Design the wheel that drives a robot carriage along a hardened rack. The rack is 29 mm wide, module 3, with 10 mm from tooth to tooth along its length; its slant calls for a right-hand wheel of 19.5°. It must give 6.9 kN continuously, 14 kN at peak, and 1.5 m/s. Motor and gearbox together offer 330 Nm continuously, 720 Nm at peak, and up to 430 rpm. Its shaft is 40.04 mm thick with a 12 mm key, and ends 26.5 mm beyond a 52 mm shoulder, where a screwed washer holds the wheel. The gearbox can be placed to suit any diameter. A felt wheel greases the teeth. 30 a year.

Torque sets the largest radius: 330 Nm / 6.9 kN = 47.8 mm. Thirty teeth give 47.7 mm and exactly 300 mm of travel per turn, so 1.5 m/s is 300 rpm. The 14 kN peak asks 668 of the 720 Nm.

The wheel is 27 mm wide. That is 1 mm inside the rack on each side, and 0.5 mm longer than the shaft's seat, so the washer clamps the wheel and not the shaft.

The bore is 40 mm, 0.04 mm tight on the shaft. With friction of 0.12 that grips about 600 Nm by itself, and the keyway is the second path. Between keyway and tooth root there are 20 mm of steel.

The teeth need a hard skin over a tough core, hence 16MnCr5, hobbed and case-hardened. The bore is ground afterwards, because hardening moves it.

CAD program (CadQuery, mm):

```python
"""Track pinion."""

import math
import cadquery as cq

KEY = {12: (4, 2.5, 1.8), 14: (5, 3, 2.3), 25: (5, 3, 2.3), 32: (10, 5, 3.3), 40: (12, 5, 3.3)}  # DIN 6885: width, depth in shaft, in hub; the row for 25 serves a thin tube elsewhere in the robot, which takes the key of a 14 shaft
LEAD_IN = 0.5
BACKLASH = 0.15
RACK_MODULE = 3
RACK_PITCH = 10
RACK_HELIX = math.degrees(math.acos(math.pi * RACK_MODULE / RACK_PITCH))
PINION_TEETH, PINION_W, PINION_BORE = 30, 27, 40
PINION_R = PINION_TEETH * RACK_PITCH / 2 / math.pi


def polar(r, angle):
    return r * math.cos(math.radians(angle)), r * math.sin(math.radians(angle))


def flank(module, teeth, helix, backlash=BACKLASH, count=5):
    """(radius, half the tooth's angle) from root to tip of a 20 degree involute."""
    lean = math.cos(math.radians(helix))
    r, pressure = module * teeth / 2 / lean, math.atan(math.tan(math.radians(20)) / lean)
    base, root = r * math.cos(pressure), r - 1.25 * module
    involute = lambda a: math.tan(a) - a
    radii = [base + (r + module - base) * (k / (count - 1)) ** 1.5 for k in range(count)]
    points = [(q, math.degrees(math.pi / 2 / teeth - backlash / 2 / r + involute(pressure) - involute(math.acos(min(1.0, base / q))))) for q in radii]
    return [(root, points[0][1])] + points


def helical(teeth, width):
    """A wheel for the rack, about its middle plane."""
    twist = 360 * width * math.tan(math.radians(RACK_HELIX)) / (teeth * RACK_PITCH)
    side = flank(RACK_MODULE, teeth, RACK_HELIX)
    root, root_angle = side[0]
    wheel = (
        cq.Workplane("XY", origin=(0, 0, -width / 2))
        .transformed(rotate=(0, 0, -twist / 2))
        .moveTo(*polar(root, -root_angle))
    )
    for k in range(teeth):
        at = k * 360 / teeth
        up, down = ([polar(r, at + s * a) for r, a in side] for s in (-1, 1))
        wheel = (
            wheel.lineTo(*up[1])
            .spline(up[2:], includeCurrent=True)
            .threePointArc(polar(side[-1][0], at), down[-1])
            .spline(down[-2:0:-1], includeCurrent=True)
            .lineTo(*down[0])
            .lineTo(*polar(root, at + 360 / teeth - root_angle))
        )
    return wheel.close().twistExtrude(width, twist)


PINION_BLANK = (
    cq.Workplane("XY", origin=(0, 0, -PINION_W / 2))
    .circle(round(2 * (PINION_R + RACK_MODULE) - 0.3, 1) / 2)
    .circle(PINION_BORE / 2)
    .extrude(PINION_W)
    .edges("%CIRCLE")
    .chamfer(LEAD_IN)
)

key_width, _, key_deep = KEY[PINION_BORE]
keyway = cq.Workplane("XY").box(PINION_BORE / 2 + key_deep, key_width, PINION_W, centered=(False, True, True))

result = helical(PINION_TEETH, PINION_W + 4).intersect(PINION_BLANK).cut(keyway)
```
